Design the lower half of a folding toy quadcopter's body, 200,000 a year; heights are from the ground, plan positions from the centre, nose to -y. It meets the upper half at 19.7 mm on a 42 mm circle, and holds a 20 × 25 × 7 mm cell on 0.5 mm tape and, at 17.8 mm, a circuit board with 1.4 mm holes at (±13.2, ±9.5) and a 4.25 × 3.2 mm charging socket at (4.6, 16.2), reached from below; it also backs a nose lens, axis at 19.7 mm and flange back 18.5 mm from the centre, against 10 N. At 26.5 mm on each diagonal an 11.4 mm arm hub turns from 14.9 mm up, round a keyed spring of 3.7 mm bore with crush ribs 3.5 mm apart and an upper post that ends at 16.6 mm and takes a 1.2 mm screw from below; each arm folds 108° anticlockwise, stops at both ends and, when open, may be knocked with 170 N mm. Its beam is 7.5 mm wide, and its shoulder for the open stop lies 43° clockwise of the beam, out to 6.65 mm from the hinge's axis. The spring's key slot is 1.2 mm wide and reaches 3.15 mm from that axis toward the body's centre. At each hinge a motor's two 0.6 mm leads run inward through a way in the upper half, 3.2 mm wide with its roof at 23.8 mm, and must be held there. The propellers are of two hands, and the underside must show which belongs at each hinge. A switch lever, 1.3 mm wide with 1.5 mm of travel, passes out through the rim at 102° anticlockwise from +x, between 18.7 and 19.5 mm.

The whole inside opens upward, so I mould it in ABS, parted at the seam, with the core forming the inside.

The cell sits in a closed box, 24.2 × 28.2 mm, between ribs 20.2 mm apart. Two board posts take screws and the opposite two end in locating pins.

Each hinge is a cup of 5.9 mm inner radius, 0.2 mm clear of the hub all round, with a 0.9 mm wall. The wall is cut away on the side to which the arm folds. Its radial end is the open stop and takes 170 / 6.3 = 27 N along its length, over a gusset at its root. A keyed stub in the cup rises to 16.6 mm, so it holds the spring, seats the upper post and guides the screw.

Two ribs stand 0.1 mm behind the lens. At 5 N each, 4.9 mm up, their roots see about 37 MPa. That is close to ABS's limit and needs a test.

The model, in build123d:

```python
"""Lower body."""

import math
from functools import cache
from build123d import *

CORNERS = {"front left": 225, "front right": 315, "rear right": 45, "rear left": 135}  # left and right as seen from the front
HANDS = dict(zip(CORNERS, "BABA"))  # seen from above, A turns clockwise and B anticlockwise
HINGE_CIRCLE_R = 26.5
FOLD = 108  # anticlockwise, until the beam lies against the body
WALL = 0.9  # the least that ABS fills
BELLY_WALL, BOX_WALL = 1, 1.05  # floors, nose and tail of the lower body, and sides of its cell box
DRAFT = 1
BODY_SEAM = 19.7
ARM_SEAM = 18.7
PLAY = 0.2  # running play of moulded pieces
DRUM_R = 21
DRUM_TAPER = 6  # of the lower body's nose and tail
BELLY_Z = 13.8
CROSS_HALF = 18.7  # the square that the four wings lie on
WAIST = 13.3
WAIST_ANGLE = 26
WING_TIP = (CROSS_HALF - WAIST) / math.tan(math.radians(WAIST_ANGLE))
BOX_W, BOX_L, BOX_Z, BOX_CORNER = 24.2, 28.2, 4.3, 1.5
CELL_RIB_W, CELL_RIB_Y, CELL_RIB_Z = 0.9, 7, 9  # centre the cell in its closed box
LEAD_WAY_Z = 23.8
FORK_W, FORK_SLIT_H, BODY_FORK_T = 3, 1, 1.25  # forks whose slits grip a motor's two leads side by side
HUB_R = 5.7
SOCKET_R = HUB_R + PLAY
CUP_R = SOCKET_R + WALL
FLOOR_Z, CUP_LIP_Z = BELLY_Z + BELLY_WALL, 15.3
SHROUD_END = 43  # degrees clockwise of the open arm; this radial face is its stop
STOP_GUSSET = 0.6
POST_Z = 16.6
KEY_D, KEY_RIB_W, KEY_RIB_R = 3.6, 1.1, 3.1  # stub and rib that the detent is keyed on
DETENT_ROOT = 180
BEAM_W = 7.5
LENS_D = 6
LENS_NECK = 1.5
LENS_FLANGE_T = 1
LENS_RIB_W, LENS_RIB_L = 1, 1.8  # behind the flange
PIPS, PIP_D, PIP_H, PIP_AT, PIP_PITCH = {"A": 1, "B": 2}, 0.8, 0.15, 4, 1.4  # tell the hands apart, on the blades' roots and under the hinges
LEAD_D = 0.6
PILOT_D, CLEAR_D, BOSS_D = 1, 1.4, 2.8
CELL_W = 20
BOARD_Z, BOARD_T = 17.8, 0.6
BOARD_TOP = BOARD_Z + BOARD_T
BOARD_SCREWS = ((13.2, -9.5), (-13.2, 9.5))
BOARD_PINS = ((-13.2, -9.5), (13.2, 9.5))
BOARD_REST_AT, BOARD_REST_D = (7.9, 15), 1.2  # a post that bears the board when the charging plug is pulled
CHARGE_PLUG = {"pitch": 1.25, "length": 4.25, "width": 3.2, "height": 4.2, "hole": 0.5}  # PicoBlade 1.25
CHARGE_SOCKET_AT = (4.6, 16.2)  # under the board, with its mouth in the belly, clear of the folded arms
SWITCH_R, SWITCH_ANGLE = 16.9, 102
LEVER_W = 1.3
SWITCH_TRAVEL = 1.5
ON_BASE = (Align.CENTER, Align.CENTER, Align.MIN)


def polar(r, angle):
    return r * math.cos(math.radians(angle)), r * math.sin(math.radians(angle))


def lean(height, angle=DRAFT):
    return height * math.tan(math.radians(angle))


def hinge(angle):
    """The frame of the hinge at that corner: x outward along the open arm."""
    return Rot(0, 0, angle) * Pos(HINGE_CIRCLE_R, 0, 0)


HINGES = [hinge(angle) for angle in CORNERS.values()]
HALF_TURNS = [Rot(0, 0, 0), Rot(0, 0, 180)]
SWITCH_PLACE = Pos(*polar(SWITCH_R, SWITCH_ANGLE)) * Rot(0, 0, SWITCH_ANGLE + 90)


def turned(*profile, start=0, sweep=360):
    """A profile of (r, z) corners, turned about z."""
    with BuildPart() as solid:
        with BuildSketch(Plane.XZ.rotated((0, 0, start))):
            Polygon(*profile, align=None)
        revolve(axis=Axis.Z, revolution_arc=sweep)
    return solid.part


def cone(r0, z0, r1, z1, **arc):
    return turned((0, z0), (r0, z0), (r1, z1), (0, z1), **arc)


def drafted(corners, z0, z1, grow0, grow1):
    """A prism whose outline is moved outward by grow0 at z0 and by grow1 at z1."""
    with BuildPart() as solid:
        for z, grow in ((z0, grow0), (z1, grow1)):
            with BuildSketch(Plane.XY.offset(z)):
                Polygon(*corners, align=None)
                if grow:
                    offset(amount=grow, kind=Kind.INTERSECTION)
        loft(ruled=True)
    return solid.part


def lofted(*levels):
    """A solid with straight sides through levels of (z, corners)."""
    with BuildPart() as solid:
        for z, corners in levels:
            with BuildSketch(Plane.XY.offset(z)):
                Polygon(*corners, align=None)
        loft(ruled=True)
    return solid.part


def fork(r0, r1, z0, z1):
    """A fork on the +x side of a hinge, between two radii; its slit narrows onto a pair of leads"""
    with BuildPart() as solid:
        with BuildSketch(Plane.YZ):
            foot, top, floor = FORK_W / 2, FORK_W / 2 - lean(z1 - z0), z1 - FORK_SLIT_H
            half = [(foot, z0), (top, z1 - 0.2), (top - 0.2, z1), (LEAD_D + 0.2, z1), (LEAD_D + 0.02, z1 - 0.25), (LEAD_D - 0.03, floor)]
            Polygon(*half, *[(-y, z) for y, z in half[::-1]], align=None)
        extrude(amount=r1 + 1, dir=(1, 0, 0))
        draft = lean(z1 - z0, 0.6)
        add(turned((r0, z0), (r1, z0), (r1 - draft, z1), (r0 + draft, z1)), mode=Mode.INTERSECT)
    return solid.part


def rectangle(x0, y0, x1, y1):
    return (x0, y0), (x1, y0), (x1, y1), (x0, y1)


def waist_outline(reach):
    """The hollow of the right flank, out to y = reach on each side."""
    x = WAIST + lean(reach, WAIST_ANGLE)
    return (WAIST, 0), (x, -reach), (x + 8, -reach), (x + 8, reach), (x, reach)


def swing_outline():
    """What the beam sweeps, in a hinge's frame. The radial side to the heel and the side along the folded beam are the stops."""
    half, reach = BEAM_W / 2, 11
    folded = [(Rot(0, 0, FOLD) * Pos(x, half)).position for x in (reach, 0)]
    heel = polar(CUP_R + 0.4, -SHROUD_END)
    return (0, 0), heel, (reach, heel[1]), (reach, reach), *((p.X, p.Y) for p in folded)


@cache
def lower_swing_room():
    top = BODY_SEAM + 2
    return drafted(swing_outline(), CUP_LIP_Z, top, -lean(ARM_SEAM - CUP_LIP_Z), lean(top - ARM_SEAM))


@cache
def body_room(z, taper, wall):
    """The room inside a body half, from the seam to its floor or roof at z."""
    depth, seam = abs(z - BODY_SEAM), BODY_SEAM + math.copysign(0.01, BODY_SEAM - z)
    with BuildPart() as room:
        add(cone(DRUM_R - wall, seam, DRUM_R - wall - lean(depth, taper), z))
        with Locations(*HALF_TURNS):
            add(drafted(waist_outline(16), seam, z, WALL, WALL + lean(depth)), mode=Mode.SUBTRACT)
        with Locations(*HINGES):
            add(cone(CUP_R, seam, CUP_R + lean(depth), z), mode=Mode.SUBTRACT)
    return room.part


def lens_port():
    """The opening across the seam, for the lens."""
    with BuildPart() as opening:
        with BuildSketch(Plane.XZ.offset(DRUM_R - LENS_NECK)):
            with Locations((0, BODY_SEAM)):
                Circle((LENS_D + PLAY) / 2)
        extrude(amount=3)
    return opening.part


def switch_port():
    """A notch under the seam, for the switch's lever"""
    half = (LEVER_W + SWITCH_TRAVEL + 1) / 2
    return drafted([(p.X, p.Y) for p in ((SWITCH_PLACE * Pos(*corner)).position for corner in rectangle(-half, -6, half, -2))], BOARD_TOP - PLAY, BODY_SEAM, 0, 0.05)


def cup_room():
    return cone(SOCKET_R - 0.05, FLOOR_Z, SOCKET_R + 0.04, BODY_SEAM)


def cell_room(top):
    with BuildPart() as room:
        with BuildSketch(Plane.XY.offset(BOX_Z + BELLY_WALL)):
            RectangleRounded(BOX_W - 2 * BOX_WALL, BOX_L - 2 * BOX_WALL, BOX_CORNER - BOX_WALL)
        extrude(amount=top - BOX_Z - BELLY_WALL, taper=-DRAFT)
    return room.part


@cache
def make_lower_body():
    depth = BODY_SEAM - BELLY_Z
    quarter = ((WAIST, 0), (CROSS_HALF, WING_TIP), (CROSS_HALF, CROSS_HALF), (WING_TIP, CROSS_HALF))
    cross = [(x * c - y * s, x * s + y * c) for c, s in ((1, 0), (0, 1), (-1, 0), (0, -1)) for x, y in quarter]
    with BuildPart() as body:
        # four wings, the round nose and tail between them, the hinge cups
        add(drafted(cross, BELLY_Z, BODY_SEAM, -lean(depth), 0))
        with Locations(*HALF_TURNS):
            add(cone(DRUM_R - lean(depth, DRUM_TAPER), BELLY_Z, DRUM_R, BODY_SEAM, start=45, sweep=90))
        with Locations(*HINGES):
            add(cone(CUP_R - lean(depth) / 2, BELLY_Z, CUP_R + lean(depth) / 2, BODY_SEAM))
        # cell box
        with BuildSketch(Plane.XY.offset(BOX_Z)):
            RectangleRounded(BOX_W, BOX_L, BOX_CORNER)
        extrude(amount=BELLY_Z - BOX_Z, taper=-DRAFT)
        fillet(body.faces().sort_by(Axis.Z)[0].edges(), 0.5)
        add(body_room(FLOOR_Z, DRUM_TAPER, BELLY_WALL), mode=Mode.SUBTRACT)
        add(cell_room(FLOOR_Z + 1), mode=Mode.SUBTRACT)
        # ribs beside the cell
        wall, rib = BOX_W / 2 - BOX_WALL / 2, (CELL_W + PLAY) / 2
        with Locations(*HALF_TURNS):
            for y in (-CELL_RIB_Y, CELL_RIB_Y):
                levels = ((BOX_Z + BELLY_WALL, rib, CELL_RIB_W / 2), (CELL_RIB_Z - 1, rib + 0.05, CELL_RIB_W / 2 - 0.03), (CELL_RIB_Z, rib + 0.8, CELL_RIB_W / 2 - 0.04))
                add(lofted(*[(z, rectangle(x, y - half, wall, y + half)) for z, x, half in levels]))
        # the charging socket fills its opening in the belly; pips tell which hand belongs at each hinge
        with BuildSketch(Plane.XY.offset(BELLY_Z)):
            with Locations(CHARGE_SOCKET_AT):
                Rectangle(CHARGE_PLUG["length"] + 2 * PLAY, CHARGE_PLUG["width"] + 2 * PLAY)
        extrude(amount=BELLY_WALL, mode=Mode.SUBTRACT)
        for place, hand in zip(HINGES, HANDS.values()):
            with Locations(place * Pos(PIP_AT, 0, BELLY_Z)):
                with GridLocations(0, PIP_PITCH, 1, PIPS[hand]):
                    add(cone(PIP_D / 2 - PIP_H, -PIP_H, PIP_D / 2, 0))
        # hinge sockets, open on the side to which the arm folds
        with Locations(*HINGES):
            add(cup_room(), mode=Mode.SUBTRACT)
            add(lower_swing_room(), mode=Mode.SUBTRACT)
        # a gusset at the root of each stop
        with Locations(*[h * Rot(0, 0, -SHROUD_END) for h in HINGES]):
            levels = ((CUP_LIP_Z - 0.1, STOP_GUSSET + 0.1), (CUP_LIP_Z + STOP_GUSSET + 0.1, -0.1))
            add(lofted(*[(z, rectangle(SOCKET_R, -0.3, CUP_R - 0.05, y)) for z, y in levels]))
        # forks that hold the leads in place, and guide the upper body down over them
        with Locations(*[h * Rot(0, 0, 180) for h in HINGES]):
            add(fork(SOCKET_R, SOCKET_R + BODY_FORK_T, FLOOR_Z, LEAD_WAY_Z - PLAY / 2))
        # keyed stubs, which the hinge screws pass through
        with BuildSketch(Plane.XY.offset(FLOOR_Z)):
            with Locations(*HINGES):
                add(key_outline(0))
        extrude(amount=POST_Z - FLOOR_Z)
        chamfer(body.edges().filter_by_position(Axis.Z, POST_Z - 0.01, POST_Z + 0.01), 0.2)
        with Locations(*[h * Pos(0, 0, BELLY_Z) for h in HINGES]):
            Cylinder(CLEAR_D / 2, POST_Z - BELLY_Z, align=ON_BASE, mode=Mode.SUBTRACT)
        # board posts: two take screws, two end in locating pins, and one stands beside the charging socket
        with Locations(*BOARD_SCREWS):
            add(cone(BOSS_D / 2 + lean(BOARD_Z - FLOOR_Z), FLOOR_Z, BOSS_D / 2, BOARD_Z))
            add(pilot(BOARD_Z, BELLY_Z), mode=Mode.SUBTRACT)
        with Locations(*BOARD_PINS):
            pin_r = CLEAR_D / 2 - 0.1
            add(turned((0, FLOOR_Z), (1.1, FLOOR_Z), (1, BOARD_Z), (pin_r, BOARD_Z), (pin_r, BOARD_TOP + 0.2), (pin_r - 0.3, BOARD_TOP + 0.5), (0, BOARD_TOP + 0.5)))
        with Locations(BOARD_REST_AT):
            add(cone(BOARD_REST_D / 2 + lean(BOARD_Z - FLOOR_Z), FLOOR_Z, BOARD_REST_D / 2, BOARD_Z))
        # ribs behind the lens flange
        back = -DRUM_R + LENS_NECK + LENS_FLANGE_T + 0.1
        for x in (-LENS_D / 2, LENS_D / 2):
            add(drafted(rectangle(x - LENS_RIB_W / 2, back, x + LENS_RIB_W / 2, back + LENS_RIB_L), FLOOR_Z, BODY_SEAM, lean(depth - BELLY_WALL, 0.6), 0))
        add([lens_port(), switch_port()], mode=Mode.SUBTRACT)
    return body.part


def key_outline(play):
    with BuildSketch() as key:
        Circle(KEY_D / 2 + play)
        Rectangle(KEY_RIB_R + play, KEY_RIB_W + 2 * play, rotation=DETENT_ROOT, align=(Align.MIN, Align.CENTER))
    return key.sketch


def pilot(mouth, bottom):
    """The cored hole for a thread-forming screw, with its lead-in."""
    r, way = PILOT_D / 2, math.copysign(1, bottom - mouth)
    return turned((0, mouth), (r + 0.2, mouth), (r, mouth + 0.3 * way), (r, bottom), (0, bottom))


result = make_lower_body()
```
